A crawler raises its camera with a lead screw, and this gear turns that screw. The motor, 1 N m at 132 rpm, lies parallel at 24.8 mm and carries a gear of 35 teeth, module 0.8 and 6 mm face, which starts level with the screw's shoulder. Behind that shoulder the screw has a 6 mm seat, 11 mm long, with a flat 0.5 mm deep. The space round it is 25 mm wide and runs from 2 mm ahead of the shoulder to 11.5 mm behind. The gear must come off again for service and run both ways without slipping. It works greased in dry gas; 200 are made a year.

At 24.8 mm centres the mate leaves 27 teeth, with a pitch diameter of 21.6 mm. Over the tips the gear is 23.2 mm, inside the 25 mm space. The screw then turns at 132 x 35/27 = 171 rpm.

The tooth load is 1 N m on the motor gear's 14 mm radius, or 71 N. That bends the 6 mm teeth with about 42 MPa, so plain C45 does without hardening. I turn and hob it, and broach the bore with a flat to match the seat, so that the flat carries the torque.

A 14 mm hub continues behind the teeth to the full 11 mm of the seat. It gives an M3 set screw about 4.5 mm of thread, clear of the teeth. The screw bears on the flat, holds the gear endways and takes up the play when the drive reverses. One hex key takes it off.

CAD program (build123d, mm):

```python
"""Lift screw gear."""

import math
from build123d import *

X = Vector(1, 0, 0)
Z = Vector(0, 0, 1)
SIDES = (1, -1)  # left, right
PLAY = 0.04
LEAD_IN = 0.4
D_SHAFT, D_FLAT = 3, 0.5  # default shaft, not used for this gear; depth of the flat
LIFT_MODULE = 0.8
LIFT_TEETH = (35, 27)
LIFT_GEAR_W = 6
LIFT_GEAR_L = 11
LIFT_SHAFT = 6
SET_SCREW_AT = (LIFT_GEAR_W + LIFT_GEAR_L) / 2


def turned(profile, plane=Plane.XZ, mode=Mode.ADD):
    """A half section of corners (radius, z), revolved."""
    with BuildSketch(plane) as section:
        Polygon(*profile, align=None)
    revolve(section.sketch, Axis(plane.origin, plane.y_dir), mode=mode)


def steps(start, *lengths, lead=LEAD_IN):
    """Corners of a stepped diameter: from start, (diameter, up to z) in turn, with both ends chamfered (negative for a bore).
    A third size is the length of a 20 degree taper that leads a seal or a press fit onto that step."""
    corners, z = [], start
    for d, to, *taper in lengths:
        begin = [(d / 2 - taper[0] * math.tan(math.radians(20)), z), (d / 2, z + taper[0])] if taper else [(d / 2, z)]
        corners, z = corners + begin + [(d / 2, to)], to
    (a, _), (b, _) = corners[0], corners[-1]
    return [(a - lead, start), (a, start + abs(lead)), *corners[1:-1], (b, z - abs(lead)), (b - lead, z)] if lead else corners


def shaft(start, *lengths, lead=LEAD_IN):
    turned([(0, start), *steps(start, *lengths, lead=lead), (0, lengths[-1][1])])


def boss(spots, way, d, height, mode=Mode.ADD):
    with BuildSketch(*[Plane(origin=spot, z_dir=way) for spot in spots]) as circles:
        Circle(d / 2)
    extrude(circles.sketch, height, dir=way, mode=mode)


def drilled(spots, way, d, depth):
    boss(spots, way, d, depth, Mode.SUBTRACT)


def d_bore(length, d=D_SHAFT):
    """For a shaft with a flat, which lies toward +x."""
    with BuildSketch() as hole:
        Circle((d + PLAY) / 2)
        split(bisect_by=Plane.YZ.offset((d + PLAY) / 2 - D_FLAT), keep=Keep.BOTTOM)
    extrude(hole.sketch, length, dir=Z, mode=Mode.SUBTRACT)


def flank(module, count, backlash):
    """An involute flank of 20 degrees from root to tip, as (radius, half the tooth's angle)."""
    pitch, pressure = module * count / 2, math.radians(20)
    base, root, tip = pitch * math.cos(pressure), pitch - 1.25 * module, pitch + module
    involute = lambda a: math.tan(a) - a
    half = lambda r: (math.pi * module / 2 - backlash) / (2 * pitch) + involute(pressure) - involute(math.acos(min(base / r, 1)))
    low = max(base, root)
    return [(r, half(r)) for r in [root] * (root < base) + [low + (tip - low) * k for k in (0, 0.15, 0.4, 0.7, 1)]]


def spur_teeth(module, count, zs):
    """A toothed disc with one tooth on +x."""
    side, step = flank(module, count, module / 20), 2 * math.pi / count
    (root, wide), (tip, land) = side[0], side[-1]
    polar = lambda r, a: (r * math.cos(a), r * math.sin(a))
    with BuildLine(mode=Mode.PRIVATE) as tooth:
        for hand in SIDES:
            points = [polar(r, hand * half) for r, half in side]
            Spline(points[-5:])
            if len(points) > 5:
                Line(points[:2])
        ThreePointArc(polar(tip, -land), polar(tip, 0), polar(tip, land))
        ThreePointArc(polar(root, wide), polar(root, step / 2), polar(root, step - wide))
    outline = Wire([edge.rotate(Axis.Z, 360 * k / count) for k in range(count) for edge in tooth.edges()])
    extrude(Pos(0, 0, zs[0]) * Face(outline), zs[1] - zs[0], dir=Z)


teeth = LIFT_TEETH[1]

with BuildPart() as gear:
    spur_teeth(LIFT_MODULE, teeth, (0, LIFT_GEAR_W))
    shaft(1, (14, LIFT_GEAR_L))
    d_bore(LIFT_GEAR_L, LIFT_SHAFT)
    drilled([(0, 0, SET_SCREW_AT)], X, 3, 7)

result = gear.part
```
